- Upright wall at each end of a foosball field; it holds the field's end, carries a deck and contains the goal. Heights count from its lower edge, widths from its middle.
- Stands between two side boards, 704 mm apart. Dowels 8 × 30 mm join them at heights 58 and 122, 12 mm deep in the side boards.
- Field: underside at 76, ball surface at 85. Its end reaches 5.5 mm past the wall's front face and is 8 mm thick, but 9 mm over the middle 204 mm.
- Deck underside at 180.
- Goal box behind: its mouth is 210 mm wide, from 79 to 150, with 8 mm corner radii. Its screws sit at ±117, heights 66 and 146.
- Bracket screws from behind: ±337 at 18, 38, 142 and 162; ±165 at 165. All screws are 3.5 mm and reach at most 14.5 mm in.
- Sensor leads pass at ±160, height 50.
- Takes hard shots, and 750 N on the deck. Indoors. 10,000 a year.

The wall is a flat panel with a hole and a groove, so I rout it from 18 mm foil-faced MDF and paint the cut edges. At 18 mm the longest screw still leaves 3.5 mm of board in front of its tip.

The field's end sits in a groove 6 mm deep and 8.5 mm high, which leaves 12 mm of board behind it. The goal is cut 210 mm wide from height 79 to 150. Starting 6 mm below the ball's surface does two things: the field's thicker middle passes into the opening, and the lower corner radii lie almost wholly below the rolling ball. Above the field 65 mm stay open for a 35 mm ball.

Each end has two 8 mm dowel holes, 19 mm deep, at mid-thickness. Fourteen pilot holes of 2.5 mm keep the MDF from splitting. Two 14 mm holes let the leads through.

The model, in CadQuery:

```python
"""Goal wall, drawn lying on its back: heights run along Y from the lower edge, and the front face is at Z = 0."""

import cadquery as cq

WIDTH, DEPTH = 740, 195
BOARD, DECK_T = 18, 15
FIELD_Z, GOAL_W, GOAL_H, GOAL_R = 85, 210, 65, 8
FIELD_T = 9
GROOVE = 6
SLACK = 0.5
WALL = 2.5
DOWEL_D, DOWEL_L, DOWEL_IN, DOWEL_Z = 8, 30, 12, (58, 122)
CABLE_Y, CABLE_Z, CABLE_HOLE = 160, 50, 14
LAND = 1
BOX_SCREW_Y = 117
BOX_SCREW_Z = (66, 146)
SHEET = 1.5
ANGLE_HOLE = 15
TIE_T = 2
TIE_Z = 90
TIE_ROWS = (-72, -52, 52, 72)
DECK_BRACKET_Y = 165
PILOTS = {"Screw": (2.5, 16)}  # drill, screw's length
SIDE_Y = WIDTH / 2 - BOARD  # inner face
UNDER_FIELD = FIELD_Z - FIELD_T
UNDER_DECK = DEPTH - DECK_T
TONGUE = FIELD_T - LAND
SIGNS = (1, -1)
BOX_HOLES = [(s * BOX_SCREW_Y, z) for s in SIGNS for z in BOX_SCREW_Z]
TIE_WALL_SCREWS = [(s * (SIDE_Y - ANGLE_HOLE), TIE_Z + z) for s in SIGNS for z in TIE_ROWS]
DECK_BRACKET_SCREWS = [(s * DECK_BRACKET_Y, UNDER_DECK - ANGLE_HOLE) for s in SIGNS]


def drill_pilots(board, spots, through):
    """A pilot hole for each screw that ends in the board."""
    drill, length = PILOTS["Screw"]
    holes = (
        cq.Workplane("XY", origin=(0, 0, -BOARD))
        .pushPoints(spots)
        .circle(drill / 2)
        .extrude(length - through)
    )
    return board.cut(holes)


def drill_dowels(board):
    holes = (
        cq.Workplane("YZ", origin=(SIDE_Y + DOWEL_IN - DOWEL_L - 1, 0, 0))
        .pushPoints([(z, -BOARD / 2) for z in DOWEL_Z])
        .circle(DOWEL_D / 2)
        .extrude(DOWEL_L + 2)
    )
    return board.cut(holes).cut(holes.mirror("YZ"))


goal = (
    cq.Workplane("XY", origin=(0, FIELD_Z - GROOVE, -BOARD))
    .box(GOAL_W, GOAL_H + GROOVE, BOARD, centered=(True, False, False))
    .edges("|Z")
    .fillet(GOAL_R)
)
cables = (
    cq.Workplane("XY")
    .pushPoints([(s * CABLE_Y, CABLE_Z) for s in SIGNS])
    .circle(CABLE_HOLE / 2)
    .extrude(-BOARD)
)
groove = cq.Workplane("XY", origin=(0, UNDER_FIELD, -GROOVE)).box(
    WIDTH, TONGUE + SLACK, GROOVE, centered=(True, False, False)
)

wall = (
    cq.Workplane("XY", origin=(0, 0, -BOARD))
    .box(2 * SIDE_Y, UNDER_DECK, BOARD, centered=(True, False, False))
    .cut(goal)
    .cut(cables)
    .cut(groove)
)
wall = drill_dowels(wall)
wall = drill_pilots(wall, DECK_BRACKET_SCREWS, SHEET)
wall = drill_pilots(wall, BOX_HOLES, WALL)
wall = drill_pilots(wall, TIE_WALL_SCREWS, TIE_T)

result = wall
```
